- Job: joins one ear of a picking robot's head to the roof plate 240 mm above it, and carries pneumatic units.
- Datum: the robot's upright axis and the head's top face. x runs outward along the ear; the ear's outer face is at y = -86.
- Head: two M12 screws at x 156 and 204, y -67. Roof plate: three M12 at x 90, 156 and 204, y -67. All must be within reach from the ear's outer side.
- Units with flat backs at y = -12, on M5 screws (x / height): valves 85 and 140 / 29 and 64; ejectors 85 and 105 / 84 and 126.
- A pressure switch sits on the opposite side, M5 at 204 / 67 and 97. A fitting 10.4 mm across its corners passes through at 150 / 46.
- One piece must suit both the valve and the ejector position.
- A 6 mm stainless gusset is welded in at x 124 to 130.
- Load: a share of 60 kg, and 150 N m in the x-z plane.
- Food hall, wiped daily. 200 a year.

The two bolted faces and the upright mounting face suggest a channel: two flanges and a web, from one blank with two bends. I laser cut it from 8 mm stainless 304, which welds to the gusset and needs no paint.

The web runs from x 68 to 220. Under the whole 150 N m the web would see 6 × 150,000 / (8 × 152²) = 5 MPa. The flanges bend more; the gusset braces them. The 8 mm also gives the M5 screws ten turns of thread, so no nuts are needed behind the units.

The flanges reach out to y = -86, and the channel is open on that side for the M12 keys. The bolts stand 47 mm from the web, well clear of the 12 mm inside bend. Their holes are 13.5 mm.

All ten M5 holes and the 14 mm hole for the fitting are in every piece. Some stay empty, but valves and ejectors then share one part.

CAD program (CadQuery, mm):

```python
"""Hanger. A channel with its web tapped for the valves, the ejectors and the pressure switch.

z = 0 lies 96 mm below the head's top face, so every z here is 96 more than the height above that face.
"""

import cadquery as cq

CLEAR = {3: 3.4, 4: 4.5, 5: 5.5, 6: 6.6, 8: 9, 10: 11, 12: 13.5}
HEAD_FACE = 86  # centre to each side face
HEAD_HIGH = 96
HANGER_X0, HANGER_X1 = 68, 220
HANGER_Y = -12  # the web's free face
HANGER_THICK, HANGER_BEND, HANGER_HIGH = 8, 12, 240
WEB_BACK = HANGER_Y - HANGER_THICK
HANGER_BOLT_Y, FOOT_BOLT_X, TOP_BOLT_X = -67, (156, 204), (90, 156, 204)
WEB_TAP_X, WEB_TAP_Z = (85, 140), (125, 160)
EJECTOR_TAP_X, EJECTOR_TAP_Z = (85, 105), (180, 222)
SWITCH_X, SWITCH_TAP_Z = 204, (163, 193)
GAUGE_PORT, GAUGE_PORT_HOLE = (150, 142), 14  # the pressure switch's fitting passes through the web
ROOF_Z = HEAD_HIGH + HANGER_HIGH

TERMINAL_SCREWS = [(x, z) for x in WEB_TAP_X for z in WEB_TAP_Z]
EJECTOR_SCREWS = [(x, z) for x in EJECTOR_TAP_X for z in EJECTOR_TAP_Z]
WEB_TAPS = TERMINAL_SCREWS + EJECTOR_SCREWS + [(SWITCH_X, z) for z in SWITCH_TAP_Z]


def make_plain_hanger():
    """A stainless channel that stands on an ear."""
    t, back = HANGER_THICK, WEB_BACK
    channel = (
        cq.Workplane("YZ", origin=(HANGER_X0, 0, 0))
        .polyline([(-HEAD_FACE, HEAD_HIGH), (HANGER_Y, HEAD_HIGH), (HANGER_Y, ROOF_Z), (-HEAD_FACE, ROOF_Z), (-HEAD_FACE, ROOF_Z - t),
                   (back, ROOF_Z - t), (back, HEAD_HIGH + t), (-HEAD_FACE, HEAD_HIGH + t)])
        .close()
        .extrude(HANGER_X1 - HANGER_X0)
        .edges("|X").edges(">>Y[-2]").fillet(HANGER_BEND)
        .edges("|X").edges(">Y").fillet(HANGER_BEND + t)
    )
    foot_bolts = (
        cq.Workplane("XY", origin=(0, 0, HEAD_HIGH))
        .pushPoints([(x, HANGER_BOLT_Y) for x in FOOT_BOLT_X])
        .circle(CLEAR[12] / 2)
        .extrude(t)
    )
    top_bolts = (
        cq.Workplane("XY", origin=(0, 0, ROOF_Z - t))
        .pushPoints([(x, HANGER_BOLT_Y) for x in TOP_BOLT_X])
        .circle(CLEAR[12] / 2)
        .extrude(t)
    )
    return channel.cut(foot_bolts).cut(top_bolts)


web_holes = (
    cq.Workplane("XZ", origin=(0, HANGER_Y, 0))
    .pushPoints(WEB_TAPS)
    .circle(5 / 2)
    .extrude(HANGER_THICK)
    .pushPoints([GAUGE_PORT])
    .circle(GAUGE_PORT_HOLE / 2)
    .extrude(HANGER_THICK)
)

result = make_plain_hanger().cut(web_holes)
```
